A rack power supply has a battery door that first slides, then swings. This part is the swinging half of its hinge. Datum: middle of the front panel's lower edge; x right, y rearward, z up, in mm.

- Turns on an upright 3 mm pin at x -21, y -5, between lugs whose inner faces lie at z 41.6 and 132.4.
- Opens 90° and stops itself on the panel's face, y 0.
- Two M4 screws into the panel, at x -4, z 35 and 139, hold it shut.
- The door's front face lies at y -5. It slides 8 to the left on four posts, 3.8 long, fixed inside this part at x -6.5 and 12, z 59 and 115.
- Two pegs on the door, 0.7 high with left edges at x 27, must meet this part after those 8.
- Load: 75 N forward on the posts, from a tug at a battery behind the shut door.
- Indoor use; 4,000 a year.

The posts put the front sheet's inner face at y -8.8. I laser cut the part from 1.2 mm steel, fold it to a shallow hood and powder coat it.

At 90 high it has 0.4 of play at each lug. The eyes are drilled in line after folding, 3.2 for the 3 mm pin. The left edge lies 5 beyond the pin, and the pin stands 5 ahead of the panel, so the edge lands on the panel at exactly 90°.

The right wall ends at x 19 and 0.2 ahead of the door. The door slides freely, yet its pegs catch the wall by 0.5 after 8 mm.

Two tabs, 24 wide, take the screws. With the pin as pivot, 75 N on the posts puts 75 × 23.75 / 17 / 2 = 52 N on each screw. At 5.8 mm from the bend that gives 52 × 5.8 / (24 × 1.2² / 6) = 52 MPa, which mild steel carries easily.

The left edge also has a notch 4 × 56, and the face a sight slot 9 × 2.5.

The model, in CadQuery:

```python
"""Hinge cover."""

from itertools import pairwise
import cadquery as cq

BOTH = (-1, 1)
CLEARANCE = {3: 3.4, 4: 4.5, 5: 5.5}
HEIGHT = 174
T = 1.2
MID = HEIGHT / 2
RELIEF, SEAM = 3, 0.2
HINGE_X = -21
HINGE_Y = -5
HINGE_PIN = 3
HINGE_PLAY = 0.2
HOOD_X, HOOD_Y, HOOD_H = (-26, 19), -10, 90
HOOD_TAB_X, HOOD_TAB_H = (-10, 14), 11.5
DOOR_SCREW_X, DOOR_SCREW_RISE = -4, 52
DOOR_Y = -5

DOOR_SEATS = [(DOOR_SCREW_X, MID + s * DOOR_SCREW_RISE) for s in BOTH]


def bent(line, t=T):
    """The section of a bent sheet: one face follows the line, and the metal lies to its left. The bends have one inner radius."""
    near = [cq.Vector(*p) for p in line]
    ways = [(b - a).normalized() for a, b in pairwise(near)]
    lefts = [cq.Vector(-way.y, way.x) for way in ways]
    far = [p + (a + b) * (t / (1 + a.dot(b))) for p, a, b in zip(near, lefts[:1] + lefts, lefts + lefts[-1:])]
    outline = near + far[::-1] + near[:1]
    section = cq.Sketch().polygon([(p.x, p.y) for p in outline])
    for p, q, a, b in zip(near[1:], far[1:], ways, ways[1:]):
        outer, inner = (p, q) if a.cross(b).z > 0 else (q, p)
        for corner, r in ((inner, t), (outer, 2 * t)):
            section = section.reset().vertices(cq.NearestToPointSelector(corner.toTuple())).fillet(r)
    return section.reset()


(left, right), inner = HOOD_X, HOOD_Y + T
low, high, flat = MID - HOOD_H / 2 + T, MID + HOOD_H / 2 - T, HOOD_H / 2 - RELIEF

hood = (
    cq.Workplane("YZ", origin=(left + 1, 0, 0))
    .placeSketch(bent([(-RELIEF, low), (inner, low), (inner, high), (-RELIEF, high)]))
    .extrude(right - RELIEF - left - 1)
)

tabs = (
    cq.Workplane("YZ", origin=(HOOD_TAB_X[0], 0, 0))
    .placeSketch(
        bent([(0, low - T - HOOD_TAB_H), (0, low), (inner, low), (inner, high), (0, high), (0, high + T + HOOD_TAB_H)])
    )
    .extrude(HOOD_TAB_X[1] - HOOD_TAB_X[0])
    .faces("<Z or >Z")
    .edges("|Y")
    .fillet(3)
)

front = (
    cq.Workplane("XY", origin=(0, 0, MID))
    .placeSketch(bent([(left, HOOD_Y), (right, HOOD_Y), (right, DOOR_Y - SEAM)]))
    .extrude(flat, both=True)
)
hood = hood.union(tabs).union(front)

for z in (low - T, high):  # eyes for the pin
    eye = cq.Workplane("XY", origin=(HINGE_X, HINGE_Y + 0.8, z)).rect(8, 6.4).extrude(T).edges("|Z").fillet(3)
    hood = hood.union(eye)

notch = cq.Workplane("XZ", origin=(left, inner, MID)).rect(8, 56).extrude(T).edges("|Y").fillet(1)
sight_slot = cq.Workplane("XZ", origin=(8, inner, MID + 5)).rect(9, 2.5).extrude(T)
pin = cq.Workplane("XY", origin=(HINGE_X, HINGE_Y, 0)).circle((HINGE_PIN + HINGE_PLAY) / 2).extrude(HEIGHT)
screws = cq.Workplane("XZ").pushPoints(DOOR_SEATS).circle(CLEARANCE[4] / 2).extrude(4)

result = hood.cut(notch).cut(sight_slot).cut(pin).cut(screws)
```
